This ring closes the open side of a fan wheel that makes the suction in a window robot. Heights are from the top of the fixed plate below it.

- Fan wheel: polycarbonate, 62 mm across, up to 28,000 rpm. Nine blades, 1.25 mm thick at their ends, follow arcs through radius 10.2 at 0°, 20.2 at -36° and 30.1 at -60°. Their ends lie at 2.0 mm. The ring must be fixed to them for good and without leaks.
- Air enters through an 18 mm eye.
- The fixed plate has a trough round the eye, from radius 8.5 to 10.9 mm, with its floor at -2.1 mm. Little air may leak back there, and nothing may touch.
- Housing tongues stand at radius 32 mm.
- The joined wheel is balanced by taking material off this ring.
- 100,000 are made a year.

It must weld to a polycarbonate wheel, so it is moulded in the same material.

The disc is 62 mm across and 1.4 mm thick, from 1.0 to 2.4 mm above the plate. Nine grooves, 0.4 mm deep, take the blade ends with 0.1 mm of play a side. They place the ring for welding and leave 1 mm of disc under them. On floors as flat as the blade ends, an ultrasonic weld would have no edge to start from: it would be patchy, and could leak or let go. So each groove has a pointed ridge along the middle of its floor, 0.3 mm high and 0.35 mm wide at its foot. Its 0.05 mm² of section melts into the play beside the blade, which has room for 0.08 mm², so the ring still seats at the same height. Until the ridges melt, the blade ends stand only 0.1 mm deep in the grooves, so the welding nest also centres wheel and ring by their 62 mm rims.

A neck of 18 mm bore and 1.4 mm wall hangs 2.6 mm below the disc into the trough. It keeps 0.5 mm from both sides and from the floor. Air that leaks back has to go down, round the neck's end and up again, which costs it more pressure than a plain gap.

The eye's inner edge is rounded by 0.8 mm, so that the air turns outward smoothly. The plain outer edge can be milled for balance. The mould parts in the disc, with no slides.

The part in build123d (millimetres):

```python
"""Impeller shroud. The top of the fixed plate below it is at z = 33."""

import math
from build123d import *

DRAFT = 1.0
DEEP_DRAFT = 0.6  # tall ribs, bosses and bores
IMPELLER_D = 62
EYE_D = 18
BLADES = 9
BLADE_T = 1.4
SHROUD_Z = 34
SHROUD_T = 1.4
BLADE_SINK = 0.4
RIDGE_H, RIDGE_W = 0.3, 0.35  # of the ridges at which the ultrasonic weld starts
NECK_Z = 31.4
CUT = Mode.SUBTRACT


def polar(r, degrees):
    return r * math.cos(math.radians(degrees)), r * math.sin(math.radians(degrees))


def drafted(face, z0, z1, draft=DRAFT):
    """A flat outline raised or sunk from z0 to z1, narrowing as it goes."""
    face = face.moved(Pos(0, 0, z0 - face.center().Z))
    face = face if face.normal_at().Z * (z1 - z0) > 0 else -face
    way = Vector(0, 0, z1 - z0)
    return Solid.extrude_taper(face, way, draft) if draft else Solid.extrude(face, way)


def turned(profile, angle=360):
    """A solid of revolution about z from (radius, z) corners; a third number rounds that corner."""
    face = Face(Wire.make_polygon([(p[0], 0, p[1]) for p in profile]))
    for r, z, radius in (p for p in profile if len(p) > 2):
        face = face.fillet_2d(radius, [face.vertices().sort_by_distance((r, 0, z))[0]])
    return Solid.revolve(face, angle, Axis.Z)


def blade_line(grow=0):
    """The middle of a blade, from the eye outward."""
    r0, r1 = EYE_D / 2 + 1.2 - grow, IMPELLER_D / 2 - 0.9 + grow
    return Edge.make_three_point_arc(polar(r0, 0), polar((r0 + r1) / 2, -36), polar(r1, -60))


def blades(z0, z1, grow=0):
    """Backward-curved blades, for a fan that turns anticlockwise seen from above."""
    line = blade_line(grow)
    sides = [[line @ t + (line % t).cross(Vector(0, 0, side * (BLADE_T / 2 + grow))) for t in (0, 0.5, 1)] for side in (-1, 1)]
    face = Face(Wire([*(Edge.make_three_point_arc(*side) for side in sides), *(Edge.make_line(sides[0][k], sides[1][k]) for k in (0, 2))]))
    blade = drafted(face, z0, z1, 0 if grow else DEEP_DRAFT)
    return [Rot(0, 0, 360 * k / BLADES) * blade for k in range(BLADES)]


def weld_ridges(z):
    """A pointed ridge under the middle of each blade, with its foot at z. It runs half a degree on into each end of the groove."""
    line = blade_line()
    centre, r = line.arc_center, line.radius
    end = line @ 1 - centre
    start, angle = math.degrees(math.atan2(end.Y, end.X)) - 0.5, math.degrees(line.length / r) + 1
    ridge = turned([(r - RIDGE_W / 2, z), (r + RIDGE_W / 2, z), (r, z + RIDGE_H)], angle)
    ridge = Pos(centre.X, centre.Y) * Rot(0, 0, start) * ridge
    return [Rot(0, 0, 360 * k / BLADES) * ridge for k in range(BLADES)]


r, top, low = EYE_D / 2, SHROUD_Z + SHROUD_T, NECK_Z
with BuildPart() as shroud:
    add(turned([(r, low), (r + SHROUD_T - 0.05, low), (r + SHROUD_T, SHROUD_Z), (IMPELLER_D / 2, SHROUD_Z), (IMPELLER_D / 2, top), (r + 0.05, top, 0.8)]))
    add(blades(top, top - BLADE_SINK, 0.03), mode=CUT)
    add(weld_ridges(top - BLADE_SINK))

result = shroud.part
```
